- The panel that carries the joystick and keys in a powered chair's right armrest.
- It drops into a leather-lined well of 64 x 170 mm with corners of 6 mm radius. Datum: the well's middle, x across, y to the rear.
- It rests on four posts, tapped M4, at x ±25 and y ±78 mm.
- Joystick, hung from below at (0, 45): it needs an opening of 40 mm and has four M3 threads on a 35 mm square.
- Two keys, a power switch and a battery gauge, each with an M16 x 1 neck 15 mm long and an 18 mm collar and nut, at x ±12 and y -10 and -45 mm.
- Hand forces up to 50 N on stick or keys; nobody leans on it.
- Rain, sun, bare fingers. 120 a year.

This is a flat plate full of holes, and at 120 a year a laser cuts it without any tool. I choose 5052 aluminium, powder-coated black, as it lies in rain and under the rider's fingers.

Outside it measures 63 x 169 mm, half a millimetre inside the well all round, so it drops in without pinching the leather.

The joystick's opening takes 40 mm of the width and leaves 23. A push of 50 N there bends the plate with about 1.3 N m. At 3 mm thick that makes some 38 MPa, low for this alloy, and the stick doesn't feel springy. The four necks reach through 3 mm with plenty of thread left for their nuts.

Switch holes are 16.2 mm, post holes 4.5 mm and joystick holes 3.4 mm. The last leave a web of 3 mm to the big opening, as wide as the plate is thick, so it cuts cleanly.

CAD program (CadQuery, mm):

```python
"""Console plate."""

import cadquery as cq

CONSOLE_L = 170
CONSOLE_W = 64
CONSOLE_T = 3
CONSOLE_POSTS = [(x, y) for x in (-25, 25) for y in (-78, 78)]
STICK_Y = 45  # from the console's middle
STICK_HOLE, STICK_SCREWS = 40, 35  # joystick module: 40 opening, four M3 on a 35 square
BUTTONS = [(x, y) for y in (-10, -45) for x in (-12, 12)]  # mode (speed steps, or seat tilt while the stick is held), horn, power, gauge
CLEAR = {3: 3.4, 4: 4.5, 5: 5.5, 6: 6.6, 8: 9}

plate = (
    cq.Workplane("XY")
    .box(CONSOLE_W - 1, CONSOLE_L - 1, CONSOLE_T, centered=(True, True, False))
    .edges("|Z")
    .fillet(5.5)
    .faces(">Z")
    .workplane(origin=(0, 0, CONSOLE_T))
    .pushPoints(CONSOLE_POSTS)
    .hole(CLEAR[4])
    .pushPoints(BUTTONS)
    .hole(16.2)
    .pushPoints([(0, STICK_Y)])
    .hole(STICK_HOLE)
    .center(0, STICK_Y)
    .rarray(STICK_SCREWS, STICK_SCREWS, 2, 2)
    .hole(CLEAR[3])
)

result = plate
```
